This part holds the spindle that presses and twists a test plate into soil. One a year. Datum: the spindle's axis at the underside of the motor plate above; depths run downward.

The 15 mm spindle runs in two ball bearings, 15 × 32 × 9 mm. The upper one's top is at 24 mm, where a circlip is fitted from above; the lower one's underside is at 57 mm. Below that the spindle widens to 20 mm and pushes the lower bearing upward with 300 N, while it turns with 5 N·m.

The motor plate is 86 mm across, with four M4 screws on a 66 mm circle. Under it hang the heads of the motor's four M3 screws, 3 mm deep and out to 16.75 mm from the axis. An M10 cable gland comes through the plate 28 mm from the axis, midway between two of the M4 screws. At 10 mm depth a set screw in the spindle must be reached from the side with a key. A sensor lead coils round your part and closes in to 25 mm radius.

The lead's coil leaves 25 mm of radius, so I keep the body at 44 mm diameter. An 86 mm flange, 6 mm thick, matches the motor plate and takes its four screws and a 10.5 mm hole for the gland.

It is round work, turned from 6061 bar. Between the bearing seats the bore narrows to 28 mm. The lower bearing bears upward on that step, and 300 N over the ring is under 2 MPa. The other face of the step carries the upper bearing.

Above the upper seat the bore opens to 35 mm, so that the 32 mm bearing passes freely from the top and pliers can reach the circlip. Both seats are 0.02 mm under the bearings, which are pressed in. The 35 mm bore also clears the heads of the motor's screws, by 0.75 mm. A 6.5 mm hole through the side, 10 mm down, lets the key through to the set screw. Flange and side holes are drilled on a mill by its scales, as one a year doesn't pay for a jig. The side drill passes 0.75 mm under the flange, and stands at least 30 mm out of its chuck, so that the chuck stays outside the flange's rim.

CAD program (build123d, mm):

```python
"""Spindle housing."""

import math
from build123d import *

CLEAR = {3: 3.4, 4: 4.5, 5: 5.5, 6: 6.6, 8: 9}
PRESS = 0.02  # a seat is so much under what is pressed into it
GLAND_M = 10
CAGE_D = 86
CAGE_R = 33
SMALL_BEARING = (15, 32, 9)  # 6002
SPINDLE_BODY_D = 44
SPINDLE_BODY_L = 57
SPINDLE_FLANGE_T = 6
SPINDLE_ROOM = 24
SPINDLE_SET = 10
SENSOR_GLAND_X = -28
UP = (0, 0, 1)
LEFT = (0, -1, 0)
HIGH = (Align.CENTER, Align.CENTER, Align.MAX)
CUT = Mode.SUBTRACT


def sin(degrees):
    return math.sin(math.radians(degrees))


def cos(degrees):
    return math.cos(math.radians(degrees))


def circle(d, count, z, start=0):
    """A bolt circle about z."""
    return [(d / 2 * cos(start + 360 * k / count), d / 2 * sin(start + 360 * k / count), z) for k in range(count)]


def facing(spots, way):
    return [Location(Plane(origin=p, z_dir=way)) for p in spots]


def section(points, edge=0.4):
    """A turned piece's half section from (diameter, z) points that run anticlockwise; square outer corners are chamfered."""
    corners, out = [Vector(d / 2, z) for d, z in points], []
    for before, here, after in zip(corners[-1:] + corners, corners, corners[1:] + corners[:1]):
        a, b = here - before, after - here
        if edge and here.X > 0 and min(a.length, b.length) > 2.2 * edge and a.normalized().cross(b.normalized()).Z > 0.99:
            out += [here - a.normalized() * edge, here + b.normalized() * edge]
        else:
            out.append(here)
    return Plane.XZ * Face(Wire.make_polygon(out))


def drill(spots, way, d, depth):
    """Holes into a face that looks toward way."""
    with Locations(*facing(spots, way)):
        Cylinder(d / 2, depth, align=HIGH, mode=CUT)


CAGE_SCREWS = circle(2 * CAGE_R, 4, 0, 45)

outside, width = SMALL_BEARING[1] - PRESS, SMALL_BEARING[2]
end, upper, room = -SPINDLE_BODY_L, -SPINDLE_ROOM - width, 35
with BuildPart() as part:
    revolve(section([(outside, end), (SPINDLE_BODY_D, end), (SPINDLE_BODY_D, -SPINDLE_FLANGE_T), (CAGE_D, -SPINDLE_FLANGE_T), (CAGE_D, 0), (room, 0), (room, -SPINDLE_ROOM),
                     (outside, -SPINDLE_ROOM), (outside, upper), (outside - 4, upper), (outside - 4, end + width), (outside, end + width)]), Axis.Z)
    drill(CAGE_SCREWS, UP, CLEAR[4], SPINDLE_FLANGE_T)
    drill([(SENSOR_GLAND_X, 0, 0)], UP, GLAND_M + 0.5, SPINDLE_FLANGE_T)
    drill([(0, -SPINDLE_BODY_D / 2, -SPINDLE_SET)], LEFT, 6.5, 8)  # for the key to the set screw

result = part.part
```
